A parking stand slides up through a sleeve on an implement's frame and is pinned there for work. The operator lifts it by a handle on the front face of its 70 mm square leg, in gloves, often muddy. Leg and foot weigh 13 kg; allow 400 N for a tug when it sticks. The handle also tells when to stop: it must meet the sleeve's lower end just as the pin holes line up. In that position the sleeve's end is the datum for height, and its 4 mm wall begins 1 mm in front of the leg's face. Nothing else is near. We build 60 a year.

One bent rod can be both grip and stop. I take 12 mm round bar in S235, bent to a U with its two ends welded to the leg. The ends are 130 mm apart between centres, which leaves 118 mm for a gloved hand, and the grip stands 54 mm clear of the leg.

The upper limb is the stop. Its top lies level with the sleeve's end when the holes line up, and close to the leg it runs straight out under the sleeve's wall, so steel meets steel there, as long as no weld lies between. A 4 mm fillet on top of the limb would still be 3 mm high where the wall begins, and would stop the stand 3 mm too low for the pin. So the upper limb is welded round its lower two thirds only, and the top third stays bare. A lift pulls on the underside, where the weld is.

For the tug, each limb takes 200 N at 60 mm, or 12 N m. A 12 mm rod has a section modulus of 170 mm³, which gives 71 MPa. The bends have a radius of 24 mm, twice the rod, and bend cold.

The model, in CadQuery:

```python
"""Stand handle. X points forward and Z up; the origin is the middle of the grip, 60 mm in front of the leg's face and, with the holes in line, 71 mm below the sleeve's end."""

import cadquery as cq

STAND_HANDLE = (12, 130, 60, 24)


def u_rod(d, span, reach, radius):
    """Round rod bent to a U: its back lies on the z axis and its legs point astern."""
    path = (
        cq.Workplane("XZ")
        .moveTo(-reach, span / 2)
        .lineTo(-radius, span / 2)
        .tangentArcPoint((radius, -radius))
        .lineTo(0, -span / 2 + radius)
        .tangentArcPoint((-radius, -radius))
        .lineTo(-reach, -span / 2)
    )
    return cq.Workplane("YZ", origin=(-reach, 0, span / 2)).circle(d / 2).sweep(path)


handle = u_rod(*STAND_HANDLE)

result = handle
```
